The hose conduit of a robot gripper arrives in a free loop and needs a firm end on the gripper's deck, so that the loop's pull never reaches the valve fittings.

Work from one end edge of the deck and its centre line. Two M8 threads lie 36 in from that edge, at 55 and 115 from the centre line; the deck's corner is at 130. The conduit's clamp takes 48 mm and has two M6 screws 74 apart. It should face outward over the end edge, 85 from the centre line and 75 above the deck, with the conduit's upper part leaning 40° towards the centre line.

As the tool turns, the loop pulls with up to 150 N in any direction, thousands of times a day. One per robot, 300 a year.

The clamp faces sideways and the threads face up, so one bend joins them. The post is an angle of 6 mm S235, laser-cut, bent at an inner radius of 6, tapped and powder-coated.

Its wall stands flush with the deck's end, 95 wide and 110 high. The foot runs 50 inward, with 9 mm holes over the two threads, and its outer side is flush with the deck's corner.

The clamp's M6 threads go through the wall on a line tilted by 40°, so the conduit leaves in its natural direction and is not bent at the clamp. The upper thread is 11 from the top edge, which sets the wall's height.

A pull of 150 N square to the wall, 75 up, makes 11 N m at the bend. Over 95 × 6² / 6 = 570 mm³ that is 20 MPa, low enough for a load that repeats all day.

The part in CadQuery (millimetres):

```python
"""Hose post."""

import math
import cadquery as cq

CLEAR = {3: 3.4, 4: 4.5, 5: 5.5, 6: 6.6, 8: 9, 10: 11, 12: 13.5, 16: 17.5, 20: 22}
LOOM_D = 48
CLAMP_WALL = 4


def polar(r, angle):
    return r * math.cos(math.radians(angle)), r * math.sin(math.radians(angle))


def clamp_screws(d, x, y, turn=0):
    """The two screws of a saddle clamp, either side of its bundle."""
    u, v = polar(d / 2 + CLAMP_WALL + 9, turn)
    return [(x + side * u, y + side * v) for side in (1, -1)]


SHEET_T = 6
POST_CLAMPS = [(LOOM_D, -85, 75, -40)]
POST_SCREWS = [(-115, 36), (-55, 36)]

t, span = SHEET_T, (-130, -35)

# An angle bracket, bent along X at an inner radius of one thickness: the foot lies on XY, the wall stands on XZ.
piece = (
    cq.Workplane("YZ", origin=(span[0], 0, 0))
    .moveTo(2 * t, 0)
    .lineTo(50, 0)
    .lineTo(50, t)
    .lineTo(2 * t, t)
    .tangentArcPoint((t, 2 * t), relative=False)
    .lineTo(t, 110)
    .lineTo(0, 110)
    .lineTo(0, 2 * t)
    .tangentArcPoint((2 * t, 0), relative=False)
    .close()
    .extrude(span[1] - span[0])
    .edges("|Z and >Y")
    .fillet(5)
    .edges("|Y and >Z")
    .fillet(10)
)

piece = piece.cut(cq.Workplane("XY").pushPoints(POST_SCREWS).circle(CLEAR[8] / 2).extrude(t))

for clamp in POST_CLAMPS:
    piece = piece.cut(cq.Workplane("XZ").pushPoints(clamp_screws(*clamp)).circle(6 / 2).extrude(-t))

result = piece
```
